- Job: hold six contacts on a 24 V DC board and seat a plug-in protector. Closed dry cabinet, 0 to 50 °C; flammability V0.
- Datum: middle of the socket on the board's top; x across, y along, z up.
- Protector: base 12.4 x 50 mm, pushed down with 60 N. Blades 6.3 (along x) x 0.8 mm at y = ±6.8, ±13.6 and ±20.4. Its clip catches at both ends at z = 17.8, x = ±3.8.
- Coding pins: two slots 2.4 x 1.4 mm, 8 deep, at x = ±2.1, y = 0.
- Contacts, pressed in from below: shoulders 10.2 x 0.6 mm with barbs, up to z = 4, lying 1.5 mm to −y of each blade. Above that the same plate is 8.9 mm wide, up to z = 13.9; leaves 4.2 x 3.6 mm about the blade reach z = 19.55.
- A probe must reach the contact at y = 20.4 from above.
- Board: 1.6 mm thick, 2.4 mm hole at the datum; contacts are soldered with the body in place.
- Next socket: 15.5 mm away in x.
- 40,000 a year.

Six live contacts have to stand apart, accept blades without snagging and pass 60 N to the board. PBT-GF30 V0 keeps its shape while the contacts are soldered, and 40,000 a year pays for a mould.

The body is a 12.4 x 50 mm block, 22 mm high, open below. Its 2 mm roof clears the contacts by 0.45 mm. Walls at least 1.7 mm thick part the chambers and carry the push down to the board.

Each mouth narrows from 6.9 x 1.4 to about 6.55 x 1.05 mm to lead the blade in. Below it, ribs 6.5 mm apart guide the blade's edges.

The contact seats are 0.06 mm tight and end at z = 4, so a contact can't follow a blade that is pulled out.

One 2.2 mm tapping screw comes up through the board into a central boss. Its 12 mm pilot hole stops 2 mm short of the coding slots. Four lugs, 1.3 mm proud, hold the clip. The mould parts under them, and the sides draft 0.5° both ways. A 1.8 mm notch admits the probe.

The part in build123d (millimetres):

```python
"""Socket body."""

from math import radians, tan
from build123d import *

DRAFT = 0.5
PRESS = 0.06
CUT = Mode.SUBTRACT
ON = (Align.CENTER, Align.CENTER, Align.MIN)
PILOT_D = 1.8
SOCKET_W, SOCKET_L, SOCKET_H, SOCKET_ROOF, LUG_Z = 12.4, 50, 22, 2, 17.8
BLADE_PITCH = 6.8
BLADE_YS = [k * BLADE_PITCH for k in (3, 2, 1, -1, -2, -3)]  # line, ground, common, status out, status in, load
CODING_X, CODING_W, CODING_DEEP = 2.1, 2.4, 8
FORK_T = 0.6
FORK_R = 1.2
FORK_W = 10.2
FORK_SEAT = 4
FORK_MID = FORK_R + FORK_T / 2


def drafted(section, *depths, mode=Mode.ADD, angle=DRAFT):
    """Extrudes a section by each depth, narrowing by the draft angle."""
    solids = []
    for face in section.faces():
        for depth in depths:
            way = face.normal_at() * depth
            prism = Solid.extrude(face, way)
            solids.append(prism.draft(prism.faces().filter_by(Plane(face), reverse=True), Plane(face.center(), z_dir=way), angle))
    add(solids, mode=mode)


def block(width, depth, z, rise, places=((0, 0),), mode=Mode.ADD, key=0):
    """Drafted blocks or pockets from height z; key bevels their two right corners."""
    with BuildSketch(Plane.XY.offset(z)) as plan:
        with Locations(*places):
            Rectangle(width, depth)
        if key:
            chamfer(plan.vertices().group_by(Axis.X)[-1], key)
    drafted(plan.sketch, rise, mode=mode)


def pilot(depth):
    """A cored hole for a board screw, up from the underside."""
    return Solid.make_cone(PILOT_D / 2, PILOT_D / 2 - depth * tan(radians(DRAFT)), depth)


def coding_slots():
    with BuildPart() as slots:
        block(CODING_W, 1.4, SOCKET_H, -CODING_DEEP, [(-CODING_X, 0), (CODING_X, 0)])
    return slots.part


roof = SOCKET_H - SOCKET_ROOF
with BuildPart() as socket:
    for rise in (-LUG_Z, SOCKET_H - LUG_Z):
        block(SOCKET_W, SOCKET_L, LUG_Z, rise)
    with Locations((0, 0, LUG_Z)):  # lugs for a protector's retaining clip
        with GridLocations(7.6, SOCKET_L, 2, 2):
            Box(4.4, 2.6, 2.2, align=ON)
    block(9.5, 5.1, 0, roof, [(0, y) for y in BLADE_YS + [0]], CUT)  # chambers
    block(1.8, 1.2, roof, -8, [(x, y) for x in (-4.15, 4.15) for y in BLADE_YS])  # ribs guide the blades' edges
    block(4.9, BLADE_PITCH, roof, -roof)  # screw boss
    add(pilot(SOCKET_H - CODING_DEEP - 2), mode=CUT)
    with Locations(*[(0, y - FORK_MID) for y in BLADE_YS]):
        Box(FORK_W - PRESS, FORK_T - PRESS, FORK_SEAT, align=ON, mode=CUT)  # contact seats
    with BuildSketch(Plane.XY.offset(SOCKET_H)) as mouths:  # mouths for DIN 46244 blades 6.3 x 0.8
        with Locations(*[(0, y) for y in BLADE_YS]):
            Rectangle(6.9, 1.4)
    drafted(mouths.sketch, -SOCKET_ROOF, mode=CUT, angle=5)
    add(coding_slots(), mode=CUT)
    with Locations((0, BLADE_YS[0] - 1, roof)):  # test notch at the line contact
        Cylinder(0.9, SOCKET_ROOF, align=ON, mode=CUT)

result = socket.part
```
